A piezo motor grips and turns the fine screw of a stage actuator. It sits on a cover plate and needs an enclosure. Datum: the screw's axis at the cover's rim, z toward the knob, x toward the motor's tail.

- The cover's locating lip is 1.5 mm high and 12.3 mm wide. It is round about the axis at 6.15 mm radius and ends at x = 22.55 mm with 2.05 mm corners.
- The 6.35 mm screw passes out along z, turning and sliding.
- A clamp spring round the screw reaches 5.8 mm radius and z = 11.95 mm.
- A rubber pad is glued in at x = 5.5 to 20.8 mm. It is 12.4 mm wide, and its back lies at z = 12.4 mm. It passes on the motor's torque, 37 N mm, to the side walls at x = 19.6 mm.
- Payload and base pass 8 mm from the axis on either side. The knob comes down to z = 25.5 mm.
- 1,200 a year; no casting dies. Users handle it and wipe it with isopropanol.

The enclosure carries no thrust. It keeps fingers off the motor and gives the rubber pad something to push on: 37 N mm at 19.6 mm from the axis is only 1.9 N. At 1,200 a year and without dies, it is milled from 6061-T6 and then anodised red.

It is a cup, open toward the cover. The cavity follows the lip with 0.05 mm of play all round, so the lip locates it while it is bonded. The cavity is 12.4 mm deep, which brings the roof onto the pad's back and leaves 0.45 mm over the clamp spring. Its tail corners have a 2.1 mm radius, for a 4 mm cutter.

Walls and roof are 1.2 mm thick. The outside is then 14.8 mm wide and stays 0.6 mm inside the 8 mm limit on each side. The outer rim of the roof is rounded to 1 mm for the hand.

A 7.4 mm hole leaves 0.5 mm round the screw. The roof also has a 2 × 11.6 mm slot, which the pad covers from inside.

CAD program (build123d, mm):

```python
"""Housing."""

from build123d import *

CASE_W, CASE_TAIL, CASE_H, CASE_R, CASE_EDGE, WALL = 14.8, 23.8, 13.6, 3.3, 1, 1.2
CASE_HOLE, VENT_X, VENT_L, VENT_W = 7.4, 12.5, 11.6, 2


def case_outline(inset=0):
    with BuildSketch() as outline:
        Rectangle(CASE_TAIL - inset, CASE_W - 2 * inset, align=(Align.MIN, Align.CENTER))
        fillet(outline.vertices().group_by(Axis.X)[-1], CASE_R - inset)
        Circle(CASE_W / 2 - inset)
    return outline.sketch


outside, inside = case_outline(), case_outline(WALL)
with BuildPart() as p:
    extrude(outside, amount=CASE_H)
    fillet(p.edges().group_by(Axis.Z)[-1], CASE_EDGE)
    extrude(inside, amount=CASE_H - WALL, mode=Mode.SUBTRACT)
    with BuildSketch():
        Circle(CASE_HOLE / 2)
        with Locations((VENT_X, 0)):
            SlotOverall(VENT_L, VENT_W)
    extrude(amount=CASE_H, mode=Mode.SUBTRACT)

result = p.part
```
